At the end of a small robot's forearm this piece holds the wrist, which pitches between its two sides. Origin: the pitch axis, x toward the claw, y left, in mm.

- Left: a servo with its body outside and its ears on a face at y = 27. Output on the axis, case 40.3 × 20 with its middle at x = −10.1, ear holes at x = −34.35 and 14.15, z = ±5. Ribs 1.5 wide reach 3.5 past the case's ends on the ears' mounting side.
- Right: a flanged bearing, 10 outside and 4 wide, flange 1 thick and outermost. Its inner end must lie at y = −24.
- The wrist swings back to x = −35.
- Behind: the forearm's end stub on the x axis, 7 across with flats 5 apart, a 10 mm shoulder and an M4 thread. Keep the distance to it short.
- Two lead connectors, 10 wide, are tied inside the back at y = 14.
- Servo torque: 1.08 N m at stall.
- 1,500 a year.

A U of 2 mm aluminium 5052-H32, laser-cut and bent over a mandrel, joins both sides of the wrist to the forearm in one piece. The bearing sets the right leg's outer face at 24 + 4 − 1 = 27 mm, so the fork is symmetrical, 54 mm wide.

Its length follows from the servo's rear ear holes. Their edges reach x = −35.85, and a bend can't run through them, so it starts at −37 and the back's outer face is at −41. That also leaves 4 mm behind the swinging wrist.

With the corner so close there is no room for a spanner behind the rear holes. All four are therefore tapped M3 in the sheet, after bending, and the bearing's seat is reamed then too. The servo's window has slots at its ends for the ribs.

In the back a hole with two flats, 0.15 mm over the stub, keys the fork against turning, and a nut draws it to the shoulder. Two small holes beside it take the connectors' tie.

The model, in FreeCAD:

```python
"""Fork. From the pitch axis; the left leg carries the pitch servo and the right one its bearing."""

import FreeCAD as App
import Part
from FreeCAD import Vector

T = 2  # all plates
BEND_R = 2
BEND = BEND_R + T
M3_CLOSE = 3.2
LEAD_IN = 0.3
SERVO_MID = -10.1  # middle of the case from the output
SERVO_WINDOW = (41, 20.5)
EAR_PITCH = (48.5, 10)
EAR_HOLES = [(SERVO_MID + i * EAR_PITCH[0] / 2, j * EAR_PITCH[1] / 2) for i in (-1, 1) for j in (-1, 1)]
BEARINGS = {"F693": (3, 8, 4, 9.5, 0.9), "F623": (3, 10, 4, 11.5, 1), "MF106": (6, 10, 3, 11.2, 0.6), "F694": (4, 11, 4, 12.5, 1)}
SEAT = {kind: size[1] - (0.01 if kind == "MF106" else 0.02) for kind, size in BEARINGS.items()}
SOCKET_TIE_W = 10.5
STUB_D = 7
STUB_FLATS = 5
FORK_W, FORK_H, FORK_BACK, FORK_FRONT = 54, 28, 41, 19.5
FORK_TIE_Y = 14  # the extensions of claw and wrist roll are tied inside the fork's back


def rounded(box, axis, radius, x=None):
    """Fillets the edges of a box that run along axis, all of them or those at x."""
    edges = []
    for e in box.Edges:
        run = e.Vertexes[-1].Point - e.Vertexes[0].Point
        if abs(abs(run.dot(axis)) - e.Length) < 1e-4 and (x is None or abs(e.CenterOfMass.x - x) < 1e-4):
            edges.append(e)
    return box.makeFillet(radius, edges)


def servo_window(length, height, radius):
    """A window in the left leg, around the middle of the servo."""
    box = Part.makeBox(length, T, height, Vector(SERVO_MID - length / 2, half - T, -height / 2))
    return rounded(box, Y, radius)


def slot(a, b, width):
    """An upright slot in the right leg, from a up to b, both (x, z)."""
    r, y = width / 2, T - half
    low_left, low_right = Vector(a[0] - r, y, a[1]), Vector(a[0] + r, y, a[1])
    high_left, high_right = Vector(b[0] - r, y, b[1]), Vector(b[0] + r, y, b[1])
    wire = Part.Wire([
        Part.Arc(low_left, Vector(a[0], y, a[1] - r), low_right).toShape(),
        Part.LineSegment(low_right, high_right).toShape(),
        Part.Arc(high_right, Vector(b[0], y, b[1] + r), high_left).toShape(),
        Part.LineSegment(high_left, low_left).toShape(),
    ])
    return Part.Face(wire).extrude(Vector(0, -T, 0))


def double_d(d, flats):
    """The hole for the stub in the fork's back."""
    rod = Part.makeCylinder(d / 2, T, Vector(-FORK_BACK, 0, 0), X)
    return rod.common(Part.makeBox(T, flats, 2 * d, Vector(-FORK_BACK, -flats / 2, -d)))


X = Vector(1, 0, 0)
Y = Vector(0, 1, 0)
Z = Vector(0, 0, 1)
TIE_T = 1

half, high = FORK_W / 2, FORK_H / 2

# legs and back, bent from one plate
fork = Part.makeBox(FORK_BACK + FORK_FRONT, FORK_W, FORK_H, Vector(-FORK_BACK, -half, -high))
fork = rounded(fork, Z, BEND, -FORK_BACK)
fork = rounded(fork, Y, 6, FORK_FRONT)
inside = Part.makeBox(FORK_BACK + FORK_FRONT, FORK_W - 2 * T, 2 * FORK_H, Vector(T - FORK_BACK, T - half, -FORK_H))
fork = fork.cut(rounded(inside, Z, BEND_R, T - FORK_BACK))

# left leg
fork = fork.cut(servo_window(*SERVO_WINDOW, 0.6))
fork = fork.cut(servo_window(SERVO_WINDOW[0] + 6.7, 2.6, 0.5))
for x, z in EAR_HOLES:
    # M3, since the fork's corner leaves no room for a spanner
    fork = fork.cut(Part.makeCylinder(1.5, T, Vector(x, half - T, z), Y))

# right leg
seat_r = SEAT["F623"] / 2
fork = fork.cut(Part.makeCylinder(seat_r, T, Vector(0, -half, 0), Y))
fork = fork.cut(Part.makeCone(seat_r + LEAD_IN, seat_r, LEAD_IN, Vector(0, -half, 0), Y))
opening = Part.makeBox(32 - 9.5, T, 2 * 9.2, Vector(-32, -half, -9.2))
opening = rounded(opening, Y, 0.6, -9.5)
opening = rounded(opening, Y, 9, -32)
fork = fork.cut(opening)
fork = fork.cut(slot((14, -6), (14, 6), 3.6))

# back
fork = fork.cut(double_d(STUB_D + 0.15, STUB_FLATS + 0.15))
for j in (-1, 1):
    y = FORK_TIE_Y + j * (SOCKET_TIE_W + TIE_T) / 2
    fork = fork.cut(Part.makeCylinder(M3_CLOSE / 2, T, Vector(-FORK_BACK, y, 0), X))

result = fork.removeSplitter()
Part.show(result)
```
